This plate is the floor of a delivery robot's cabinet and ties it to the chassis. One a robot, 2,000 a year, indoors. Datum: its top face, x from the wheel axle; all points are mirrored in y.

- Chassis supports below, M6: (110, 74), (45, 180), (-192, 132).
- Posts above, M5: (45, 207), (-192, 150); M4 brackets at (17, 207).
- Door hinge pins, 5.9 mm ends: (85, 202). Crank bushes, 14 mm outside: (-209, 100). These centres must hold true to each other.
- Door stop pins, 7.1 mm: (41.6, 157.8), (146.7, 196).
- Door drive, M4: (-231, 0), (-209, 0).
- Cable grommets, 23 mm: (-163, 165).
- Rear covers, M4 from behind, 18.5 below the top: (-238, 76), (-230, 117).

Covers leave a rounded plan from x -271 to 267, y ±226. A 10 kg load may stand at the front edge. Weight is welcome this low.

Nearly everything here is a hole in one plane, so a laser-cut plate does the job, with only the cover fixings bent. Weight is welcome low down, so I take galvanised steel, 3 mm thick.

The front overhangs its supports by about 146 mm. With 98 N at the edge, and counting only 260 mm of width, bending is 14,300 / 390 = 37 MPa.

Hinges and cranks stand 311 mm apart, and the door linkage depends on that distance. One plate holds both, and the bush seats (14 mm) and pin sockets (6 mm) are reamed after cutting.

Four tabs, 20 mm wide, are bent down at the rear with reliefs beside them and take pressed-in M4 nuts. The outline stays about 4 mm inside the covers, so a knock on a cover does not reach the shelf at once.

The model, in build123d:

```python
"""Lower shelf. Here z counts from the floor, so the top face, the brief's datum, lies at z = 258."""

import math
from build123d import *

SIDES = (1, -1)  # left, right
AFT = (-1, 0, 0)
UP = (0, 0, 1)
SKIN = [(-272, 40, 268, 40, 227), (-274, 140, 270, 140, 229), (-274.5, 250, 270, 250, 229.5), (-274.5, 360, 269, 360, 229.5),
        (-274, 480, 267, 480, 229.5), (-273, 600, 264, 600, 229.5), (-271, 700, 259, 700, 229.5), (-268, 780, 253, 775, 229),
        (-261, 855, 244, 838, 228), (-228, 935, 229, 892, 223), (-180, 1005, 210, 934, 213), (-145, 1048, 193, 960, 201),
        (-104, 1072, 179, 975, 189), (-54, 1081, 168, 982.2, 177)]
FULL_FRONT, FULL_REAR = 0.8, 0.73  # 0.55 would be an ellipse, 1 nearly a rectangle
REAR_TAB_X = -238
SHELL_TAB_Y = 76
TAB_W = 20
TAB_HOLE = 17
TAB_END = 9
SHELF_T = 3
SHELF_R = 4
SHELVES = (258, 598)
POST = 20
SIDE_POST = (45, 207)
REAR_POST = (-192, 150)
CORNER_HOLE = 18
FLANK_TAB = (-230, 117)
TRUNK, GROMMET_D = (-163, 165), 23
PIVOT = (85, 202)
BUSH_WALL = 1
DOOR_SWING = 100
HINGE_PIN = (8, SHELVES[1] - SHELVES[0])
HINGE_SOCKET = (6, 8)
YOKE_ARM_W = 17
YOKE_ANGLE = -120
STOP_R = 60
STOP_PIN = (7.1, 6)
BUFFER_D = 14
MOTOR_AT = (-209, 100)
HUB_NECK = (12, 11)
HINGE_SEAT_D, HUB_SEAT_D = (shaft[0] + 2 * BUSH_WALL for shaft in (HINGE_PIN, HUB_NECK))  # reamed H7, for flanged polymer bushes
DRIVE_FEET = [(-231, 0), (-209, 0)]
CLEAR = {3: 3.4, 4: 4.5, 5: 5.5, 6: 6.6}
CLINCH = {3: (4.2, 6.3, 1.5), 4: (5.4, 7.9, 2), 5: (6.4, 8.7, 2), 6: (8.7, 11, 4)}  # hole, body, height of self-clinching nuts


def both(*points):
    """Each point on the left, then its twin on the right."""
    return [(p[0], s * p[1], *p[2:]) for p in points for s in SIDES]


def polar(centre, radius, angle):
    return centre[0] + radius * math.cos(math.radians(angle)), centre[1] + radius * math.sin(math.radians(angle))


RISERS = both((110, 74), (45, 180), (-192, 132))  # one stands beside each post
POSTS = both(SIDE_POST, REAR_POST)
CORNER_FEET = both((SIDE_POST[0] - POST / 2 - CORNER_HOLE, SIDE_POST[1]))
SHUT_STOPS, OPEN_STOPS = (both(polar(polar(PIVOT, STOP_R, YOKE_ANGLE + turn), (YOKE_ARM_W + BUFFER_D) / 2, YOKE_ANGLE + turn + side)) for turn, side in ((0, -90), (DOOR_SWING, 90)))


def outline(points):
    """A face from corners (x, y) or (x, y, radius)."""
    face = Face(Wire.make_polygon([p[:2] for p in points]))
    for x, y, radius in (p for p in points if len(p) == 3):
        face = face.fillet_2d(radius, [face.vertices().sort_by_distance((x, y, 0))[0]])
    return face if face.normal_at().Z > 0 else -face


def block(x0, x1, y0, y1, z0, z1):
    return Solid.make_box(x1 - x0, y1 - y0, z1 - z0, Plane((x0, y0, z0)))


def plan(rear, front, half, inset=0, full_rear=FULL_REAR):
    """The robot's rounded plan: four quarters that meet at the nose, the tail and the widest line."""
    mid, reach, half, quarters = (rear + front) / 2, (front - rear) / 2 - inset, half - inset, []
    for end, side, full in ((1, 1, FULL_FRONT), (-1, 1, full_rear), (-1, -1, full_rear), (1, -1, FULL_FRONT)):
        poles = [(mid + end * reach, 0), (mid + end * reach, side * full * half), (mid + end * full * reach, side * half), (mid, side * half)]
        quarters.append(Edge.make_bezier(*poles[::end * side]))
    return Wire(quarters)


def holes(points, d, z0, z1):
    """Upright holes in the piece being built."""
    add([Solid.make_cylinder(d / 2, z1 - z0, Plane((x, y, z0))) for x, y in points], mode=Mode.SUBTRACT)


def cross_holes(points, way, d, reach=6):
    """Holes along a way, reaching as far to each side of their points."""
    add([Solid.make_cylinder(d / 2, 2 * reach, Plane(Vector(p) - Vector(way) * reach, z_dir=way)) for p in points], mode=Mode.SUBTRACT)


def fold(plane, line, t, width, radius=None):
    """Bent sheet along a middle line in the plane, as wide to each side of it."""
    points, radius, faces = [Vector(p) for p in line], radius or t, {1: [], -1: []}
    for k, p in enumerate(points):
        a, b = ((points[j + 1] - points[j]).normalized() for j in (max(k - 1, 0), min(k, len(points) - 2)))
        mitre = Vector(-a.Y - b.Y, a.X + b.X) / (1 + a.dot(b)) * t / 2
        for side, face in faces.items():
            corner = p + mitre * side
            face.append((corner.X, corner.Y, radius + t * (side * a.cross(b).Z < 0))[:3 if 0 < k < len(points) - 1 else 2])
    add(Solid.extrude(plane.offset(-width / 2) * outline(faces[1] + faces[-1][::-1]), plane.z_dir * width))


def tabs(points, z, t, way, rise, hole, width=TAB_W, radius=None, height=TAB_HOLE, relief=70):
    """Relieved tabs, bent up (1) or down (-1) from a plate whose underside is at z; the points lie on their outer faces."""
    bend = t + (radius or t)
    for x, y in points:
        side = Plane((x, y, z + t / 2), x_dir=way, z_dir=Vector(way).cross(Vector(UP)))
        add(side * block(-bend - t, relief, -t / 2, t / 2, -width / 2 - t, width / 2 + t), mode=Mode.SUBTRACT)
        fold(side, [(-bend - 2 * t, 0), (-t / 2, 0), (-t / 2, rise * (height + TAB_END))], t, width, radius)
        if hole:
            cross_holes([side.origin + Vector(0, 0, rise * height)], way, hole)


def shelf_plate(top, row):
    z = top - SHELF_T
    with BuildPart() as shelf:
        extrude(Pos(0, 0, z) * Face(plan(*row[::2], 7)), SHELF_T, dir=UP)
        tabs(both((REAR_TAB_X, SHELL_TAB_Y), FLANK_TAB), z, SHELF_T, AFT, -1, CLINCH[4][0], radius=SHELF_R)
        holes(both(TRUNK), GROMMET_D, z, top)
        holes(DRIVE_FEET, CLINCH[4][0], z, top)
        holes(SHUT_STOPS + OPEN_STOPS, STOP_PIN[0], z, top)
        holes(both(MOTOR_AT), HUB_SEAT_D, z, top)  # one plate holds the centres of hinges and cranks
    return shelf.part


z, top = SHELVES[0] - SHELF_T, SHELVES[0]
with BuildPart() as shelf:
    add(shelf_plate(top, SKIN[2]))
    holes(RISERS, CLEAR[6], z, top)
    holes(POSTS, CLEAR[5], z, top)
    holes(CORNER_FEET, CLINCH[4][0], z, top)
    holes(both(PIVOT), HINGE_SOCKET[0], z, top)

result = shelf.part
```
